Job: the button that starts a cut on our desktop laser cutter. It should feel solid and be easy to find by touch.

All heights are from the top of the console deck, on the button's axis:
- A fixed ring guides it: bore 35.5 mm at 0, 35.7 mm at its top, which is flush with the console at +6.
- The deck's hole below the ring is 43 mm. Light for the ring rises between 39 and 43 mm diameter, so keep that clear.
- The switch's plunger is 3.5 mm across, with its tip at -3 when released. It travels 0.3 mm and springs back.

The button goes in from below before the switch board is fitted, and must not pull out upward. No build-up of tolerances may hold the switch down. It is used by hand, indoors. Make 15,000 a year.

A round part that is touched at every job suits turning from 6061 bar, with clear anodising against wear and fingerprints.

The cap is 35 mm across, which leaves 0.25 mm all round at the foot of the ring's bore. It stands 4 mm above the console, so a finger finds it, and its top edge has a 0.8 mm chamfer.

A flange of 38.6 mm, 1.5 mm thick, reaches about 1.5 mm under the ring and keeps the button in. It stays inside 39 mm, so the ring's light gets past. At rest its top is 0.5 mm below the ring. The button therefore rides on the switch alone, and small height errors can't press the switch permanently.

Underneath, a pip 4 mm across and 1 mm high meets the 3.5 mm plunger at -3 mm. The force goes in at the centre, and the flange stays clear of the switch.

The part in FreeCAD (millimetres):

```python
"""Start button."""

import FreeCAD as App
import Part
from FreeCAD import Vector

TOP = 268
BUTTON_D = 35
BUTTON_RISE = 4
BUTTON_PLAY = 0.5  # the button rides on its switch with this play under the ring, so that no tolerance holds the switch down
DECK_Z = 262


def turned(points):
    """A profile of (r, z), revolved about the z axis."""
    corners = [Vector(r, 0, z) for r, z in points]
    face = Part.Face(Part.makePolygon(corners + corners[:1]))
    return face.revolve(Vector(0, 0, 0), Vector(0, 0, 1), 360)


BUTTON_TOP, BUTTON_RIM = TOP - DECK_Z + BUTTON_RISE, BUTTON_D / 2 + 1.8
BUTTON_CAP = [(BUTTON_D / 2 - 0.8, BUTTON_TOP), (BUTTON_D / 2, BUTTON_TOP - 0.8), (BUTTON_D / 2, -BUTTON_PLAY), (BUTTON_RIM, -BUTTON_PLAY), (BUTTON_RIM, -2)]
BUTTON_PIP = [(2, -3), (2, -2)]  # presses the switch

button = turned([(0, BUTTON_TOP)] + BUTTON_CAP + BUTTON_PIP[::-1] + [(0, BUTTON_PIP[0][1])])

result = button
Part.show(result)
```
